A steering pump's shaft brings 18 N m from a belt pulley to the rotor at up to 7,000 rpm, in oil at up to 120 °C. Measured from its free end, a pulley with an 18 H7 bore sits on the first 33 mm and pulls sideways with 1,000 N at 17.25 mm; a seal for an 18 mm shaft runs at 35 to 42, an 18 mm bush at 45.5 to 70.5, a plate with a 16 mm bore at 81.5 to 90.5, the rotor (23-tooth involute spline, module 0.6, 25 degrees) at 90.5 to 105.5 with a 1 mm snap ring for a 12 mm shaft right behind it, and a 12 mm bush at 108 to 123, with a blind end at 125.55. The pulley is pressed on by a tool that screws into a 3/8-16 UNC thread in the free end; 20,000 shafts are needed a year.

Bending decides the neck that passes the plate. The belt puts about 708 N on the rear bush, 34 mm behind the neck's start, so 24 N m on a 12 mm section: 142 MPa, reversing every turn, besides 53 MPa of shear from the 18 N m. Alloy steel 42CrMo4 carries that, and an 8 mm long cone leads from the front journal down to the neck instead of a sharp step.

The shaft is turned, the spline hobbed, and the running surfaces induction hardened and ground. The pulley seat is 18.05 mm, for a press fit in the 18 H7 hub, with a tapered lead of 2.5 mm. The journals are 17.97 and 11.97 mm, which leaves 0.03 mm for oil. At 125.15 mm long, the shaft stops 0.4 mm short of the blind end.

The puller thread runs to 20 mm depth, behind a 10 mm hexagon socket.

The model, in FreeCAD:

```python
"""Shaft, along z. The free end lies at z = -34.5, so add 34.5 to a height here to get the distance from that end; z rises toward the pump's cover, which holds the 12 mm bush and the blind end."""

import FreeCAD as App
import Part
from FreeCAD import Vector
from math import acos, cos, degrees, pi, radians, sin, tan

FLOOR_Y = 47
PLATE_T = 9
PLATE_GAP = 0.05
RING_W = 15
PLAY = 0.03
JOURNAL_D = 12
JOURNAL_DEPTH = 20
MODULE, TEETH, FLANK, BACKLASH = 0.6, 23, 25, 0.08
CLIP_GROOVE_D, CLIP_T = 11.4, 1
SHAFT_D, SHAFT_OUT, HEX_AF, HEX_DEPTH, CENTRE_D = 18, 34.5, 10, 6, 11.8
PULLER_D = 9.525
PULLER_DRILL = 8
PULLER_DEPTH = (20, 25)
PULLEY_SEAT_D, PULLEY_SEAT_Y = 18.05, -1.5  # 18 x6: 0.027 to 0.056 tight in an 18 H7 hub
NECK_Y, END_FLOAT = (39, 47), 0.4
SPLINE_D = MODULE * (TEETH + 2)
PLATE_Y = FLOOR_Y + PLATE_GAP
RING_Y = PLATE_Y + PLATE_T
COVER_Y = RING_Y + RING_W
SHAFT_END = COVER_Y + JOURNAL_DEPTH - END_FLOAT


def turned(points):
    """A round body about z, from (radius, height) points."""
    outline = [Vector(r, 0, z) for r, z in points]
    face = Part.Face(Part.makePolygon(outline + outline[:1]))
    return face.revolve(Vector(0, 0, 0), Vector(0, 0, 1), 360)


def drilled(d, depth):
    """The room that a 118 degree drill leaves along +z, to the depth of its tip."""
    return turned([(0, 0), (d / 2, 0), (d / 2, depth - 0.3 * d), (0, depth)])


def polar(r, angle):
    return Vector(r * cos(radians(angle)), r * sin(radians(angle)), 0)


def spline(inner, outer, wider):
    """The involute spline's section between two diameters, with its teeth so much wider than half a pitch."""
    pitch_r = MODULE * TEETH / 2
    involute = lambda r: tan(a := acos(min(1, pitch_r * cos(radians(FLANK)) / r))) - a
    half = lambda r: degrees(pi / 2 / TEETH + wider / 2 / pitch_r + involute(pitch_r) - involute(r))
    (root, middle, tip), step = (inner / 2, (inner + outer) / 4, outer / 2), 360 / TEETH
    edges = []
    start = polar(root, -half(root))
    for a in (k * step for k in range(TEETH)):
        for through, to in (
            (polar(middle, a - half(middle)), polar(tip, a - half(tip))),
            (polar(tip, a), polar(tip, a + half(tip))),
            (polar(middle, a + half(middle)), polar(root, a + half(root))),
            (polar(root, a + step / 2), polar(root, a + step - half(root))),
        ):
            edges.append(Part.Arc(start, through, to).toShape())
            start = to
    return Part.Face(Part.Wire(edges))


def shaft_profile(stock=0.0):
    """From the pulley end to the cover end; stock is left on the pulley seat and the two journals, which are ground."""
    seat, front, rear = (d / 2 + stock for d in (PULLEY_SEAT_D, SHAFT_D - PLAY, JOURNAL_D - PLAY))
    neck, tip, groove_y = JOURNAL_D / 2, SPLINE_D / 2, COVER_Y + CLIP_T + 0.1
    return [(SHAFT_D / 2 - 1.2, -SHAFT_OUT), (seat, 2.5 - SHAFT_OUT), (seat, PULLEY_SEAT_Y), (front, PULLEY_SEAT_Y), (front, NECK_Y[0]), (neck, NECK_Y[1]), (neck, RING_Y),
            (tip, RING_Y + 2.5), (tip, COVER_Y), (CLIP_GROOVE_D / 2, COVER_Y), (CLIP_GROOVE_D / 2, groove_y), (rear, groove_y), (rear, SHAFT_END - 1), (rear - 0.6, SHAFT_END)]


part = turned([(0, -SHAFT_OUT), *shaft_profile(), (0, SHAFT_END)])

teeth = spline(MODULE * (TEETH - 2.5), SPLINE_D + 0.2, -BACKLASH).extrude(Vector(0, 0, RING_W))
tooth_gaps = Part.makeCylinder(SHAFT_D / 2, RING_W).cut(teeth)
part = part.cut(tooth_gaps.translated(Vector(0, 0, RING_Y)))

end = Vector(0, 0, -SHAFT_OUT)
part = (
    part.cut(drilled(PULLER_DRILL, PULLER_DEPTH[1]).translated(end))
    .cut(drilled(HEX_AF, HEX_DEPTH + 4).translated(end))
    .cut(turned([(0, 0), (CENTRE_D / 2, 0), (0, CENTRE_D / 2)]).translated(end))
    .cut(Part.makeCylinder(PULLER_D / 2, PULLER_DEPTH[0], end))
)

corners = [polar(HEX_AF / 2 / cos(pi / 6), 60 * k) + end for k in range(6)]
hexagon = Part.Face(Part.makePolygon(corners + corners[:1])).extrude(Vector(0, 0, HEX_DEPTH))
result = part.cut(hexagon).removeSplitter()
Part.show(result)
```
